Cover for the top of an arm's pivot housing, which holds a brake and cables. Technicians take it off now and then; staff wipe it with disinfectant many times a day, and there should be no screws to collect dirt. 150 a year.

Datum is the housing's rim, with z up and angles seen from above. The housing is 120 mm across outside and 106 mm inside. Its bore has a groove, 0.8 mm deep, from z = −11 to −14, and a 0.5 mm lead-in at the mouth. From 249° to 291° the wall is cut away for cables, so there is no groove to hold on to. A guard over the brake lies 14.6 mm below the rim; two thin cheeks on it, at x ±14 to ±17 and y −30 to −55, end only 0.2 mm below the rim.

It carries no load beyond a hand that leans on it, and must not rattle.

With no screws allowed, the lid snaps into the groove. Printed nylon suits this: it bends without cracking, and 150 a year don't pay for a mould with undercut tabs. It is smoothed and painted, so that it wipes clean.

Six tabs of 14° stand at every 60° from 0°. The pair beside the cable opening ends at 247° and begins at 293°, just clear of it. Each tab is 1.3 mm thick and reaches 13.8 mm down, above the guard. Its barb has to bend inward by 0.5 mm to pass the bore. That strains the root by 1.5 × 1.3 × 0.5 / 11.3² = 0.8%, which nylon stands many times.

The barbs have ramps on both sides, so the lid can also be prised off. A notch 8 mm wide and 1.5 mm high in the edge at 90°, midway between two tabs, takes a screwdriver. The cover is 3 mm thick, flush with the housing, with a 2 mm rounded edge.

If the barbs' upper ramps only just touched the groove's edge, barbs printed 0.1 mm low would leave the lid 0.1 mm loose, and it would rattle. So these ramps sit 0.2 mm higher. At 45° they keep the tabs bent inward by 0.2 mm, which pulls the lid onto the rim; barbs printed 0.1 mm low still leave 0.1 mm of that.

The model, in FreeCAD:

```python
"""Shoulder lid."""

import FreeCAD as App
import Part
from FreeCAD import Vector

SHOULDER_D = 120
BARREL_WALL = 7
LID_T = 3
SNAP_AT = 11
SNAP_W = 3
TAB_T = 1.3
TAB_ARC = 14
TAB_BARB = 0.7
LID_PLAY = 0.2
TAB_PRESS = 0.2  # how far the groove's edge keeps the tabs bent inward, so that the lid can't rattle
PRISE_NOTCH = (8, 4, 1.5)

AXIS = Vector(0, 0, 1)


def section(points):
    """A face in the XZ plane through (r, z) points."""
    corners = [Vector(x, 0, z) for x, z in points]
    return Part.Face(Part.makePolygon(corners + corners[:1]))


SHOULDER_BORE = SHOULDER_D - 2 * BARREL_WALL
d = SHOULDER_D
bore = SHOULDER_BORE

r, ramp, tip = bore / 2 - LID_PLAY, LID_PLAY + TAB_PRESS - SNAP_AT, 0.2 - SNAP_AT - SNAP_W
crest = ramp - TAB_BARB
tab = section([(r - TAB_T, 1), (r - TAB_T, tip), (r - 0.2, tip), (r + TAB_BARB, crest - 0.3), (r + TAB_BARB, crest), (r, ramp), (r, 1)]).revolve(Vector(), AXIS, TAB_ARC)

lid = Part.makeCylinder(d / 2, LID_T)
lid = lid.makeFillet(2, [e for e in lid.Edges if abs(e.CenterOfMass.z - LID_T) < 1e-6])
lid = lid.fuse([tab.rotated(Vector(), AXIS, 60 * i - TAB_ARC / 2) for i in range(6)]).removeSplitter()

# the notch runs out past the rim
notch = Part.makeBox(PRISE_NOTCH[0], PRISE_NOTCH[1] + 1, PRISE_NOTCH[2], Vector(-PRISE_NOTCH[0] / 2, d / 2 - PRISE_NOTCH[1], 0))
lid = lid.cut(notch)

result = lid
Part.show(result)
```
